- The washer turns with a motor shaft and presses a friction lining on a brake wheel.
- Shaft: 19 mm, with one flat 8.975 mm from the axis. The washer must slide along it.
- On one side a lining, 19.2 x 25 mm, is bonded to it. On the other a wave spring, 19.4 x 24.5 mm, pushes with up to 130 N.
- From the lining to the spring's circlip there are 2.2 mm; the spring takes 1.2 of them at its rated force.
- Torque through the washer: half of the brake's 1 N m.
- It works dry, with some lining dust, and in jerks.
- Needed: 42 a year.

Most sizes follow from the neighbours: 25 mm outside like the lining, and 1 mm thick so that the spring keeps its rated height. What remains is how the washer holds on to the shaft.

It does so by a D-shaped bore. The shaft's flat is only about 3 mm long to each side of its middle, and in a loose bore its edge bears about 2.3 mm from there, so 0.5 N m puts about 220 N on one edge of a 1 mm sheet. Spring-hard stainless 301 resists the dents that such jerks would make in soft sheet. It also stays flat under the spring.

The bore is 19.2 mm with its flat 9.1 mm from the axis. That is loose enough to slide as the lining wears, and costs about 5° of play each way, with the 0.1 mm that the washer shifts sideways under load, which a brake does not notice. Outline and bore are cut by laser in one go, then the washer is tumbled to take off the burrs.

The model, in CadQuery:

```python
"""Brake washer. Turns with the shaft, and carries the second lining."""

import cadquery as cq

FLAT = 0.5
SHAFT_END = 19
ENCODER_RING = 2.5
BRAKE_STACK = {"gap": 0.4, "ring": ENCODER_RING, "lining": 0.8, "wheel": 2, "second lining": 0.8, "washer": 1, "spring": 1.2, "clip": 0.8, "end": 0.8}
LINING_D = 25


def flatted_bore(height, d=SHAFT_END, flat=FLAT):
    """A D-bore; its flat lies on +x."""
    beyond_flat = cq.Workplane("XY", origin=(d / 2 - flat, 0, 0)).box(d, d, height, centered=(False, True, False))
    return cq.Workplane("XY").circle(d / 2).extrude(height).cut(beyond_flat)


washer = (
    cq.Workplane("XY")
    .circle(LINING_D / 2)
    .extrude(BRAKE_STACK["washer"])
    .cut(flatted_bore(BRAKE_STACK["washer"], SHAFT_END + 0.2))
)

result = washer
```
